- Fixes a fibre cable to the rear of its plug: it clamps the aramid yarn on a post, and the jacket further back. Sizes are as crimped.
- Datum: rear face of the plug's flange, z = 0, cable toward +z.
- Post: hollow plastic, z = 0 to 5.0; root 4.5 mm, four ribs of 4.8 mm, crests between z = 1.5 and 4.8; bore about 3.2 mm. Too tight a grip crushes it.
- Yarn: 0.03 mm thick when pinched on the crests.
- Jacket: 3.0 mm outside, from z = 6.8, to be squeezed to 2.8 mm; a steel tube backs it from z = 6.3 to 11.8.
- Rubber boot over the outside: its lip needs z = 0 to 0.8 free, and it stretches over about 5.7 mm.
- Loads: 50 N straight pull, all through the yarn; 13 N sideways on the cable.
- 400,000 a year, -10 to 60 °C.

One piece does both clamps, so it is a stepped tube: 4.5 mm long on the post, a 1.5 mm cone, then 4.5 mm on the jacket. It starts at z = 0.8, clear of the boot's lip, and covers all four ribs.

Brass C260 draws deeply, but hardens on the way and could then crack or spring back in the crimp, so it is annealed soft after drawing. The sleeve is blanked from 0.4 mm strip, drawn to a stepped cup, trimmed, annealed and nickel-plated, which wastes less metal than turning a thin tube from bar.

The large end is crimped to a round-cornered hexagon, 5.55 mm across flats and 5.7 across corners. Inside, its flats close to 4.75 mm, just under the 4.8 mm ribs, and press the yarn into the crests. As the post is hollow, wall and die are held to ±0.02 mm.

The small hexagon is 3.55 mm across flats. Its round 2.8 mm bore thins the jacket's wall from 0.5 to 0.4 mm on the steel tube. The 50 N grip needs a pull test.

The model, in CadQuery:

```python
"""Crimp sleeve. Here z = 0 is its own front end, 0.8 mm behind the flange's rear face. As crimped: one hexagon presses the yarn onto the post's ribs, the other the jacket onto the support tube."""

import math

import cadquery as cq

PINCHED_D = 2.8
CRIMP_T = 0.4
CRIMP_STEP = 4.5
CRIMP_CONE_END = 6.0
CRIMP_L = 10.5
CRIMP_HEXES = (5.55, 5.7), (3.55, 3.9)  # across flats and corners, on the post and on the jacket


def turned(outline):
    """A solid of revolution about z, from (radius, z) corners."""
    return cq.Workplane("XZ").polyline(outline).close().revolve(360, (0, 0, 0), (0, 1, 0))


(big_flats, big), (small_flats, small) = CRIMP_HEXES
bore = [(big / 2 - CRIMP_T, 0), (big / 2 - CRIMP_T, CRIMP_STEP), (PINCHED_D / 2, CRIMP_CONE_END), (PINCHED_D / 2, CRIMP_L)]
crimp = turned([*bore, (small / 2, CRIMP_L), (small / 2, CRIMP_CONE_END), (big / 2, CRIMP_STEP), (big / 2, 0)])
for flats, start, end in ((big_flats, 0, CRIMP_STEP), (small_flats, CRIMP_CONE_END, CRIMP_L)):
    crimp = crimp.cut(
        cq.Workplane("XY", origin=(0, 0, start))
        .circle(flats)
        .polygon(6, flats / math.cos(math.pi / 6))
        .extrude(end - start)
    )

# The brass keeps its wall: six inner flats close just under the ribs' diameter and press the yarn into their crests
inner_hex = cq.Workplane("XY").polygon(6, (big_flats - 2 * CRIMP_T) / math.cos(math.pi / 6)).extrude(CRIMP_STEP)
inner_flats = cq.Workplane("XY").circle((big - CRIMP_T) / 2).extrude(CRIMP_STEP).cut(inner_hex)

result = crimp.union(inner_flats)
```
